Inside the hooded arm of a palletizing robot a carriage slides to and fro. Its cables arrive in a chain outside the hood, which ends on a shelf reaching in through a slot. This part holds the shelf on the carriage.

Datum: bottom middle of the carriage plate's side edge; x along the arm, z up.
- The edge is 20 mm high, with M6 threads at x = -30, 0 and 30, z = 10.
- The shelf's leg lies against the part's outer face and takes two M6 screws at x = -150 and -110, z = 178.
- The hood's sheet passes 18 mm outside the carriage's edge.
- Shelf, chain end and cables weigh about 5 kg, centred 50 mm outside the part. Emergency stops reach 24 m/s² along x.
- 120 a year.

Both sets of screws can lie in one plane, so the part is a flat plate that leans from one to the other, with no bend and no weld.

The hood leaves 18 mm. A 6 mm plate and the 6 mm heads of the lower screws use 12 of them, and 6 mm stays free for the moving carriage. Six millimetres also gives the shelf's M6 screws six turns of thread.

The leaning part is at least 70 mm wide. The weight outside bends it over its thin side: 5 kg x 50 mm is 2.5 N m, on 420 mm³, or 6 MPa. The emergency stop pushes along the plate's plane, where it is far stiffer. Its 50 mm offset adds 5 kg x 24 m/s² x 0.05 m = 6 N m, at most another 14 MPa.

It is laser-cut from S235 with 4 mm corner radii, tapped for the shelf and zinc plated. The three lower holes are 6.6 mm clearance holes.

The part in CadQuery (millimetres):

```python
"""Chain post, drawn lying on its inner face: x runs along the arm, y up, and z out from the carriage's edge."""

import cadquery as cq

CLEAR = {5: 5.5, 6: 6.6, 8: 9, 10: 11, 12: 13.5, 16: 18}
GUIDE_25_HEIGHT = 40
PAD_25_T = 10  # thickness under the rail
BRACKET_T = 6
ARM_TUBE_H = 150
ARM_FOOT = 1000
ARM_TOP = ARM_FOOT + ARM_TUBE_H
CARRIAGE_Z = ARM_TOP + PAD_25_T + GUIDE_25_HEIGHT
CARRIAGE_T = 20
EDGE_SCREWS = (-30, 0, 30)
CHAIN_POST_X, CHAIN_POST_TOP, CHAIN_POST_HOLES = (-165, -95), 1398, [(-150, 1378), (-110, 1378)]


def make_chain_post():
    top, half = CHAIN_POST_TOP - CARRIAGE_Z, EDGE_SCREWS[-1] + 15
    return (
        cq.Workplane("XY")
        .polyline([(-half, 0), (half, 0), (half, 25), (CHAIN_POST_X[1], top), (CHAIN_POST_X[0], top), (CHAIN_POST_X[0], top - 40), (-half, 25)])
        .close()
        .extrude(BRACKET_T)
        .edges("|Z")
        .fillet(4)
        .faces(">Z")
        .workplane(origin=(0, 0, 0))
        .pushPoints([(x, CARRIAGE_T / 2) for x in EDGE_SCREWS])
        .hole(CLEAR[6])
        .faces(">Z")
        .workplane(origin=(0, 0, 0))
        .pushPoints([(x, z - CARRIAGE_Z) for x, z in CHAIN_POST_HOLES])
        .hole(6)
    )


result = make_chain_post()
```
